Under the deck of a plate dispenser, liquid creeps past the lip of a lift-out trough and would fall on a rail and a belt; this part catches it and leads it into an ABS pipe of 8 mm outside and 6 mm bore. Measured from the trough's centre and the deck's flat underside, the trough is 25 wide and 79 long and hangs 12 down, its 8 mm spout goes on down at 34 to the front, and the pipe stands at 51 to the front. A 20 mm socket round the spout begins 18 below the deck, the belt runs 21.8 below it, and a moving bracket passes 46.5 behind the centre. The yearly need is 300.

The pan has to surround the trough, let the spout through dry and drain in front of it. I mill it from ABS plate: 300 a year don't pay for a mould, and the pipe can be solvent cemented into the same plastic.

Inside it is 29 wide and 96.5 long, which leaves 2 mm round the trough and reaches forward to the pipe. At 17 mm deep with a 2 mm floor it stays 1 mm above the socket, and its rear wall ends 2 mm short of the moving bracket. The 3 mm walls give a rim that can be bonded to the deck all the way round.

The spout passes a 10 mm hole with a kerb 2 mm high, so that liquid on the floor goes to the pipe and not down beside the spout. The kerb alone doesn't stop what creeps down the trough's front wall: that wall stands only 1.5 mm before the spout, so a drop at its lower edge touches the spout and would run down it, through the hole and onto the socket. So I bond a silicone washer on the kerb, 14 mm outside, with a 7 mm hole and 0.5 mm thick, and use silicone adhesive, since other glues hardly hold on silicone. The washer fits into the 1 mm between kerb and trough, closes round the 8 mm spout and sheds the liquid onto the pan's floor. A 12 mm boss, 4 mm deep, holds the pipe; its mouth is chamfered.

CAD program (build123d, mm):

```python
"""Drip pan. Bonded under the deck all round the trough's opening, as a roof over rail and belt; what creeps under the trough's lip leaves by its pipe."""

from build123d import *

RIGHT = (1, 0, 0)
BACK = (0, 1, 0)
UP = (0, 0, 1)
DOWN = (0, 0, -1)
LEAD_IN = 0.5
DECK_Z = 75
DECK_T = 3
DRIP_Z = 8
WORK_Y = -51
TROUGH = (25, 79, 15)
DRAIN_Y = -85
PAN_GAP, PAN_WALL, PAN_DEPTH, PAN_FLOOR, PAN_KERB, PAN_BOSS = 2, 3, 17, 2, (14, 10, 2), (12, 4)  # the kerb rings the hole for the trough's spout; a silicone washer 14 x 7 x 0.5, bonded on it, closes round the spout
PIPE, PIPE_Y = (8, 6, DECK_Z - DECK_T - PAN_DEPTH - DRIP_Z), -102


def facing(point, way, x=None):
    """A place at point with its z along way."""
    return Plane(point, x_dir=x or (BACK if abs(way[0]) > 0.5 else RIGHT), z_dir=way).location


def rounds(points, way, d, length, mode=Mode.ADD):
    """Cylinders that stand on the points and rise along way."""
    with Locations(*[facing(p, way) for p in points]):
        Cylinder(d / 2, length, align=(Align.CENTER, Align.CENTER, Align.MIN), mode=mode)


def holes(points, way, d, depth):
    rounds(points, way, d, depth, Mode.SUBTRACT)


def lead_in(point, way, d, size=LEAD_IN):
    """The chamfer at a bore's mouth."""
    with Locations(facing(point, way)):
        Cone(d / 2 + size, d / 2, size, align=(Align.CENTER, Align.CENTER, Align.MIN), mode=Mode.SUBTRACT)


half, front, rear = TROUGH[0] / 2 + PAN_GAP, PIPE_Y - WORK_Y - PIPE[0] / 2, TROUGH[1] / 2 + PAN_GAP
spout, outlet, (kerb, hole, high), (boss, deep) = (0, DRAIN_Y - WORK_Y), (0, PIPE_Y - WORK_Y), PAN_KERB, PAN_BOSS
with BuildPart() as pan:
    with BuildSketch():
        with Locations((0, (front + rear) / 2)):
            RectangleRounded(2 * (half + PAN_WALL), rear - front + 2 * PAN_WALL, 3.5 + PAN_WALL)
    extrude(amount=-PAN_DEPTH)
    with BuildSketch():
        with Locations((0, (front + rear) / 2)):
            RectangleRounded(2 * half, rear - front, 3.5)
    extrude(amount=PAN_FLOOR - PAN_DEPTH, mode=Mode.SUBTRACT)
    rounds([(*spout, PAN_FLOOR - PAN_DEPTH)], UP, kerb, high)
    holes([(*spout, -PAN_DEPTH)], UP, hole, PAN_FLOOR + high)
    rounds([(*outlet, -PAN_DEPTH)], DOWN, boss, deep)
    holes([(*outlet, -PAN_DEPTH)], DOWN, PIPE[0] + 0.1, deep)
    holes([(*outlet, -PAN_DEPTH)], UP, PIPE[1], PAN_FLOOR)
    lead_in((*outlet, -PAN_DEPTH - deep), UP, PIPE[0] + 0.1)

result = pan.part
```
